This bolt keeps a hinged cover shut in the roof of a pool cleaner, by reaching under the roof's edge. It must snap in when the cover is pressed down.

Datum: the roof's top face, z = 0; the edge of its opening, y = 0, positive under the roof (mm).

- Roof: 2.5 thick. A wall stands behind its edge at y 2.8.
- The bolt slides along y between the cover's housing, with its underside at z −2.5, and a deck at z −5.5. The deck has a hollow for a screw head.
- A thumb piece moves it 2.6 back. Its 5 mm square stem, centred at y −5, ends at z −3.3 and has a Ø1.7 hole for a 2.2 mm screw.
- A spring of 3 to 5.5 N pushes the stem toward the roof. Its pocket in the housing, from y −15 to −7.5, is open below and must be closed.
- Wet, no grease. 30,000 a year.

The bolt is a flat bar, 11 wide, 17.7 long and 2.5 thick. It runs 0.2 below the housing and 0.3 above the deck.

Its nose reaches 1.7 under the roof. The travel of 2.6 draws it 0.9 clear of the edge. The nose has a 45° bevel, 1.9 high, on its underside. The bevel starts 0.2 short of the roof's edge, so a cover that is pressed down always lands on the slope and pushes the bolt back against its spring.

The other end runs on to y −16, 1 mm past the spring's pocket, and so keeps the spring in.

The stem sits in a 5.1 mm square socket, 0.6 deep, which stops the bolt from turning on its one screw. The screw passes through a Ø2.5 hole.

Acetal slides wet without grease. The shape draws straight out of a simple two-part injection mould.

The part in build123d (millimetres):

```python
"""Latch bolt. Screwed under the thumb piece; its bevelled nose slides beneath the roof.

The edge of the roof's opening is at y = 48 here (PANEL_REAR), not at 0; z = 0 is the roof's top face."""

from math import radians, tan
from build123d import *

DRAFT = 1.0
PANEL_REAR = 48
STEM_Y = 43
STEM = 5
STEM_END = -3.3
BOLT_Z = -5.2
BOLT_TOP = -2.7
SPRING_L = 7.5


def slope(angle):
    return tan(radians(angle))


def pad(width, length, radius, z0, z1, at=(0, 0), draft=DRAFT):
    """A round-cornered block that has its sizes at z0 and narrows toward z1 by its draft."""
    with BuildPart() as block:
        with BuildSketch(Plane.XY.offset(z0)):
            with Locations(at):
                RectangleRounded(width, length, radius) if radius else Rectangle(width, length)
        extrude(amount=z1 - z0, taper=draft)
    return block.part.solid()


def post(d, z0, z1, at=(0, 0), draft=0.0):
    """A round post or core pin of diameter d at its tip z1, growing toward its root z0 by its draft."""
    base = Plane((*at, z0), x_dir=(1, 0, 0), z_dir=(0, 0, z1 - z0))
    if not draft:
        return Solid.make_cylinder(d / 2, abs(z1 - z0), base)
    return Solid.make_cone(d / 2 + abs(z1 - z0) * slope(draft), d / 2, abs(z1 - z0), base)


front, nose, bevel = STEM_Y - STEM / 2 - SPRING_L - 1, PANEL_REAR + 1.7, 1.9
with BuildPart() as bolt:
    with BuildSketch(Plane.YZ):
        Polygon((front, BOLT_Z), (nose - bevel, BOLT_Z), (nose, BOLT_Z + bevel), (nose, BOLT_TOP - 0.2), (nose - 0.6, BOLT_TOP), (front, BOLT_TOP), align=None)
    extrude(amount=5.5, both=True)
    add([pad(STEM + 0.1, STEM + 0.1, 0, STEM_END, 0, (0, STEM_Y), 0), post(2.5, BOLT_Z, 0, (0, STEM_Y))], mode=Mode.SUBTRACT)

result = bolt.part
```
